Lay out the operator's panel for a battery cart, 60 a year. It closes the front of a control box, on a foam gasket.

Measure from the panel's middle, seen from outside. The box has M4 threads at 188 mm left, 0 and 188 right, each 126 above and below, plus two at mid-height, 188 to either side. The space is 400 x 280 mm; another cover adjoins on the right. Operators reach in through a 400 x 230 mm opening in the cart's side, centred 5 mm to the left.

Units: emergency stop, in a welded collar of 56 bore and 64 outside; five 22 mm units (reset, key, mode, speed, battery isolator with a 68 mm square body behind); 52 mm meter with a 58 face; 40 mm charging socket with a 52 flange; 20 mm pendant socket; 16 mm fuse; 10 mm aerial. Gloved hands use it.

Eleven units have to be reachable through an opening 230 mm high, so all their middles lie within 85 mm of mid-height. The emergency stop goes to the upper right, at 130/65, with 23 mm between its collar and the reset button's head. Reset, key and meter follow in the same row. The isolator sits low, at 30/-55, where its 68 mm body has room behind. The charging socket is at the lower left, at -110/-55, so its cable hangs clear of the switches. Mode, speed and fuse fill the row between; pendant socket and aerial stand at the right.

The plate is 2.5 mm DC01, 398 x 275 mm, which leaves 1 mm at each side toward the next cover. Unit holes are 0.3 mm over size, and the eight screw holes 4.5 mm. All are laser-cut in one set-up. The rim, which hands meet, is broken by 0.5 mm and the corners have a 6 mm radius.

The model, in OpenSCAD:

```openscad
// Control panel, seen from outside; x = 0 is the middle of the control box, 450 mm to the right of the panel's middle.

$fn = 96;

SIDES = [1, -1];  // right, left
CLEAR_M4 = 4.5;  // clearance hole
SHEET = 2.5;
EDGE_BREAK = 0.5;  // ground on the cut edges that a hand meets, where a piece is too large to tumble
SEAM = 2;
WINDOW_R = 6;
WELD_PLAY = 0.5;
BOX_L = 1300;
BOX_H = 280;
BOX_LIP = 24;
BOX_POST_V = -WELD_PLAY / 2;
PANEL_EDGE = -250;
LIP_SCREW = 126;
PANEL_SPAN = [-BOX_L / 2, PANEL_EDGE, 3];
BUTTON_D = 22;  // IEC 60947-5-1
PANEL_PLAY = 0.3;
COLLAR_BORE = 56;
ON_PANEL = [
    [COLLAR_BORE, [-320, 65]],  // Stop button
    [BUTTON_D, [-390, 65]],     // Reset button
    [BUTTON_D, [-460, 65]],     // Key switch
    [52, [-560, 65]],           // Battery meter
    [20, [-320, -10]],          // Pendant socket
    [BUTTON_D, [-420, -55]],    // Isolator
    [40, [-560, -55]],          // Charge socket
    [10, [-300, -85]],          // Aerial
    [BUTTON_D, [-490, 0]],      // Mode switch
    [BUTTON_D, [-400, 12]],     // Speed knob
    [16, [-595, 2]],            // Control fuse
];
eps = 0.01;

// The screws of panel or cover: a row in each lip of the box, and one in each upright.
function rim_screws(start, end, count) =
    let (us = [for (k = [0 : count - 1]) start + BOX_LIP / 2 + k * (end - start - BOX_LIP) / (count - 1)])
    concat(
        [for (u = us, s = SIDES) [u, s * LIP_SCREW]],
        [[us[0], BOX_POST_V], [us[count - 1], BOX_POST_V]]
    );

module rounded_rectangle(length, height, r, inset = 0) {
    offset(r = r - inset)
        square([length - 2 * r, height - 2 * r], center = true);
}

// A plate with its rim chamfered on both faces.
module plate(length, height) {
    hull() {
        linear_extrude(SHEET)
            rounded_rectangle(length, height, WINDOW_R, EDGE_BREAK);
        translate([0, 0, EDGE_BREAK])
            linear_extrude(SHEET - 2 * EDGE_BREAK)
                rounded_rectangle(length, height, WINDOW_R);
    }
}

module hole(d, place) {
    translate([place[0], place[1], -eps])
        cylinder(d = d, h = SHEET + 2 * eps);
}

module box_front(start, end, count, holes = []) {
    difference() {
        translate([(start + end) / 2, 0, 0])
            plate(end - start - SEAM, BOX_H - 2 * SHEET);
        for (place = rim_screws(start, end, count))
            hole(CLEAR_M4, place);
        for (h = holes)
            hole(h[0] + PANEL_PLAY, h[1]);
    }
}

box_front(PANEL_SPAN[0], PANEL_SPAN[1], PANEL_SPAN[2], ON_PANEL);
```
